We need the seal that closes 16 air channels in a hand-held pipette, where a leak between neighbours spoils the dose. Positions are in mm, y forward from the rearmost channel's outlet, x from the row's middle.

It lies in a flat recess 22.4 wide, y −19.1 to 76.1. The block above it has grooves 0.7 wide, edged by beads 0.4 wide and 0.5 high. Closed, 1.15 is left between beads and recess floor.

Air passes down at 16 outlets, pitch 4.5, each Ø1.8 above and below and ringed by a bead. Below, each outlet is a loose fitting with a Ø4 brim that stands 0.1 proud of the recess floor; the seal must close on this brim and hold the fitting down. Two Ø2.5 rods slide through at y −6 and 73.5, and two Ø2.45 pushers at x ±4.55, y 33.75.

The block and the plate below are plastic, screwed together only along their long edges, and must not bow. Air pressure stays near 0.05 bar. Ethanol vapour, 15 to 35 °C. 3,000 a year, renewable at service.

Two demands pull against each other: the beads must seal, yet the rubber must not bow the plates that squeeze it. I chose silicone of only 30 Shore A, 1.5 mm thick. In the 1.15 mm gap it is pressed by 0.35 mm, or 23%. Over the fittings' brims the gap is 1.05 mm, so the ring beads press it by 0.45 mm, or 30%. A harder sheet would push the plates apart more for the same squeeze, and 0.05 bar does not need it.

The part is a flat sheet with 20 round holes, so it is laser cut and needs no tool.

The air holes are Ø1.4, smaller than the Ø1.8 outlets. A hole can then lie 0.2 mm off before its edge runs under the ring bead. The four holes for rods and pushers are Ø2.8, which leaves at least 0.15 mm a side, so the moving parts do not drag on the rubber. The outline is 22.2 × 95 mm, 0.1 mm inside the recess all round, and drops in without buckling.

The part in CadQuery (millimetres):

```python
"""Gasket."""

import cadquery as cq

CHANNELS, PITCH = 16, 4.5
FITTINGS = [(0, i * PITCH) for i in range(CHANNELS)]
ROW_MID = (CHANNELS - 1) * PITCH / 2
PLATE_Y = (-20.5, 77.5)
GASKET_T = 1.5
GASKET_HALF = 11.1
PORT_PAD_D = 1.8
RODS = [(0, -6), (0, 2 * ROW_MID + 6)]
PUSHERS = [(4.55, ROW_MID), (-4.55, ROW_MID)]
PUSHER_HOLE_D = 2.7

gasket = (
    cq.Workplane("XY")
    .center(0, sum(PLATE_Y) / 2)
    .rect(2 * GASKET_HALF, PLATE_Y[1] - PLATE_Y[0] - 2 * 1.5)
    .extrude(GASKET_T)
    .edges("|Z")
    .fillet(1)
    .faces(">Z")
    .workplane(origin=(0, 0, 0))
    .pushPoints(FITTINGS)
    .hole(PORT_PAD_D - 0.4)
    .faces(">Z")
    .workplane(origin=(0, 0, 0))
    .pushPoints(RODS + PUSHERS)
    .hole(PUSHER_HOLE_D + 0.1)
)

result = gasket
```
